This is the outer skin on the back of a covered jewellery box, seen whenever the box stands away from a wall. With x from mid-width, y back from the front of the sides and z up from the table, the 6 mm back board has its outer face at y 192.5 and runs from z 2.5 to 130.5 with its long edges rounded 1.5 mm; the sides' own skins, 0.5 mm thick, end at x ±153.5 on the same face, and the box's base, let 3 mm into the board's inner face, continues its lower edge forward at z 2.5. A felt sheet will cover the underside, a fabric hinge ply will pass over the top edge from inside, and a 304 mm wide hinge ply for the 0.7 kg lid will be glued 25 mm down the outside.

The skin has to match the sides and give the lid's hinge a sound face to glue to. I use 0.5 mm bonded leather, the thickness of the neighbouring skins, so the back finishes flush. It is die-cut and glued on while the board lies flat.

It is 307 mm wide and has no turn-ins at the ends. Its cut edges butt against the sides' skins at x ±153.5 and close the corners without a double layer.

At the bottom it turns in 10 mm: 3 mm across what the groove leaves of the board's edge and 7 mm on under the base, where it covers the joint and the felt hides its end. At the top it turns over only 4.5 mm and stops where the inner rounding begins. The fabric hinge ply then covers that raw edge.

CAD program (CadQuery, mm):

```python
"""Back cover, lying on its outer face: x from mid-width, y up the back from the box's z 66.5,
z forward into the box from the board's outer face (the box's y 192.5)."""

import cadquery as cq

SKIN = 0.5
FELT = 2
WALL = 6
EASE, TURN = 1.5, 10  # rounding of wrapped edges, turn-in of the leather
WIDTH = 320
HEIGHT = 132
OUTER = WIDTH / 2 - SKIN
INNER = OUTER - WALL
FOOT = FELT + SKIN
TOP = HEIGHT - SKIN
BACK_TOP = TOP - 2 * SKIN

reach = (BACK_TOP - FOOT) / 2
radius = EASE + SKIN

result = (
    cq.Workplane("YZ")
    .moveTo(-reach - SKIN, TURN)
    .lineTo(-reach - SKIN, EASE)
    .tangentArcPoint((radius, -radius))
    .lineTo(reach - EASE, -SKIN)
    .tangentArcPoint((radius, radius))
    .lineTo(reach + SKIN, WALL - EASE)
    .lineTo(reach, WALL - EASE)
    .lineTo(reach, EASE)
    .tangentArcPoint((-EASE, -EASE))
    .lineTo(EASE - reach, 0)
    .tangentArcPoint((-EASE, EASE))
    .lineTo(-reach, TURN)
    .close()
    .extrude(INNER, both=True)
)
```
